- A band round the waist of a pool robot. It covers the joint between upper and lower body and takes knocks at 0.2 m/s, in chlorinated water and sun.
- Datum: centre of the robot in plan; z = 0 on the lower body's rim. The upper body's rim is at z = 3.
- Both rims are 386 mm wide and 438 mm long, with R97 corners and ends bowed to R1550. Their outer walls run from z = -7 to z = 12.
- Screws pull the rims together through 8 mm bosses at (±70, ±206.5), (±181.5, ±134) and (±182.5, 0). The bosses of the two bodies meet at z = 3, which fixes the gap.
- At (±193, 0) each rim has a moulding remnant up to 13 mm long: the upper one under its rim, the lower one on its outer face.
- The tracks reach y = ±224 and must meet a wall before the band does.
- 20,000 a year.

The band needs no screws of its own, because the two bodies trap it: the bosses take the screws' pull, and the band can't leave the gap. An inner flange fills the 3 mm gap and reaches in 5.5 mm, which stops over 0.5 mm short of the screw bosses. Pockets at the middle of each side clear the moulding remnants, so the joint closes flat.

It is injection moulded in PP, which takes knocks and pool chemicals without cracking. Plain PP turns brittle in the sun, so the grade must be UV-stabilised. The outside is 15 mm high and overlaps both rims. It is fullest at the middle of the gap, 3 mm outside them, and the mould parts on that crown, so both outer faces draw freely.

Thirty-eight small upright ribs at ends, corners and mid-sides stand 0.7 mm further out and take the rubbing. On the ends they reach y = 222.7, which leaves the tracks 1.3 mm ahead. Rows of raised arrows fill the sides; they stand out 0.8 mm, and rub there before the ribs do.

The part in build123d (millimetres):

```python
"""Bumper, between chassis (lower body) and shell (upper body). Heights are 128 mm more than from the brief's datum: the lower rim is at z = 128."""

import math
from build123d import *

SIDES = (-1, 1)  # right, left
DRAFT = 1.0
FINE_DRAFT = 0.6  # the pockets for the remnants on the lower rim
RIM_X, RIM_Y, RIM_CORNER, RIM_BOW = 193, 219, 97, 1550
CHASSIS_TOP = 128
RIM_Z = 131
BUMPER_LOW, BUMPER_HIGH, BUMPER_T, BUMPER_FLANGE = 121, 136, 3, 5.5  # the treads reach past its ribs, and meet a wall first
SHELL_GATE, GATE_POCKET = (13, 2), 0.8  # the shell is gated under its rim, over this width and depth, and the bumper has room for the vestige
RIB_D, RIB_LENGTH = 2.6, 10
END_RIBS, END_RIB_PITCH = 12, 14.6
ARROWS, ARROW_PITCH, ARROW = 6, 16.7, (6, 8.5, 0.8)  # on each side they point at a rib in the middle: length, height, relief
CORNER_RIB_ANGLES = (30, 40, 50)


def block(size, root, tip, at=((0, 0),), mode=Mode.ADD, corner=0, draft=FINE_DRAFT):
    """Ribs, pads or pockets of this size at the root, narrower toward the tip."""
    with BuildPart(mode=Mode.PRIVATE) as one:
        with BuildSketch(Plane.XY.offset(root)):
            RectangleRounded(*size, corner) if corner else Rectangle(*size)
        extrude(amount=tip - root, taper=draft)
    add([Pos(x, y) * one.part for x, y in at], mode=mode)


def rim_arcs():
    """The centre of the rim's corner arc, and the angle at which it meets the bowed end."""
    cx = RIM_X - RIM_CORNER
    turn = math.asin(cx / (RIM_BOW - RIM_CORNER))
    return cx, RIM_Y - RIM_BOW + (RIM_BOW - RIM_CORNER) * math.cos(turn), turn


def rim_outline(inset, z):
    """The plan of the rim: straight sides, round corners and bowed ends."""
    (cx, cy, turn), r = rim_arcs(), RIM_CORNER - inset
    tx, ty = cx + r * math.sin(turn), cy + r * math.cos(turn)
    with BuildSketch(Plane.XY.offset(z), mode=Mode.PRIVATE) as outline:
        with BuildLine():
            for k in SIDES:
                Line((k * (cx + r), -k * cy), (k * (cx + r), k * cy))
                RadiusArc((k * (cx + r), k * cy), (k * tx, k * ty), -r)
                ThreePointArc((k * tx, k * ty), (0, k * (RIM_Y - inset)), (-k * tx, k * ty))
                RadiusArc((-k * tx, k * ty), (-k * (cx + r), k * cy), -r)
        make_face()
    return outline.sketch


def rim_band(inset, z0, z1, inset1, mode=Mode.ADD):
    """The rim's plan from z0, drawing in to inset1 at z1."""
    extrude(rim_outline(inset, z0), z1 - z0, taper=math.degrees(math.atan2(inset1 - inset, abs(z1 - z0))), mode=mode)


def bumper_ribs():
    """Where the small upright ribs stand: on both ends, both sides and the four corners."""
    (cx, cy, _), out = rim_arcs(), BUMPER_T - 0.6
    ends = [(k - (END_RIBS - 1) / 2) * END_RIB_PITCH for k in range(END_RIBS)]
    spots = [(x, side * (RIM_Y - RIM_BOW + math.sqrt((RIM_BOW + out) ** 2 - x * x))) for x in ends for side in SIDES]
    spots += [(side * (RIM_X + out), 0) for side in SIDES]
    return spots + [(sx * (cx + (RIM_CORNER + out) * math.cos(a)), sy * (cy + (RIM_CORNER + out) * math.sin(a))) for a in map(math.radians, CORNER_RIB_ANGLES) for sx in SIDES for sy in SIDES]


crown = (CHASSIS_TOP + RIM_Z) / 2
with BuildPart() as rib:
    with BuildSketch(Plane.XZ):
        SlotOverall(RIB_LENGTH, RIB_D, rotation=90)
        split(bisect_by=Plane.YZ)
    revolve(axis=Axis.Z)
with BuildPart() as arrows:
    with BuildSketch(Plane.YZ.offset(RIM_X + BUMPER_T - 0.6)):
        with Locations([(k * ARROW_PITCH, crown) for k in range(1, ARROWS + 1)]):
            Polygon((0, -ARROW[1] / 2), (0, ARROW[1] / 2), (-ARROW[0], 0), align=None)
    extrude(amount=ARROW[2] + 0.6, taper=15)
    mirror(about=Plane.XZ)
    mirror(about=Plane.YZ)
with BuildPart() as part:
    rim_band(-BUMPER_T, crown, BUMPER_HIGH, 0.6 - BUMPER_T)
    rim_band(-BUMPER_T, crown, BUMPER_LOW, 0.8 - BUMPER_T)
    fillet([e for z in (0, -1) for e in part.edges().group_by(Axis.Z)[z]], 1.4)
    rim_band(-0.25, BUMPER_HIGH, RIM_Z, -0.1, Mode.SUBTRACT)
    rim_band(-0.25, BUMPER_LOW, CHASSIS_TOP, -0.1, Mode.SUBTRACT)
    rim_band(BUMPER_FLANGE, CHASSIS_TOP, RIM_Z, BUMPER_FLANGE + 0.1, Mode.SUBTRACT)  # the flange, trapped between shell and chassis
    block((SHELL_GATE[1] + 1, SHELL_GATE[0] + 4), RIM_Z, RIM_Z - GATE_POCKET, [(side * (RIM_X - SHELL_GATE[1] / 2 - 0.45), 0) for side in SIDES], Mode.SUBTRACT, 0.5, DRAFT)
    block((1.3, SHELL_GATE[0] + 4), BUMPER_LOW, CHASSIS_TOP, [(side * (RIM_X + 0.1), 0) for side in SIDES], Mode.SUBTRACT, 0.5)  # likewise for the gate on the chassis' edge
    add([Pos(x, y, crown) * rib.part for x, y in bumper_ribs()])
    add(arrows.part)

result = part.part
```
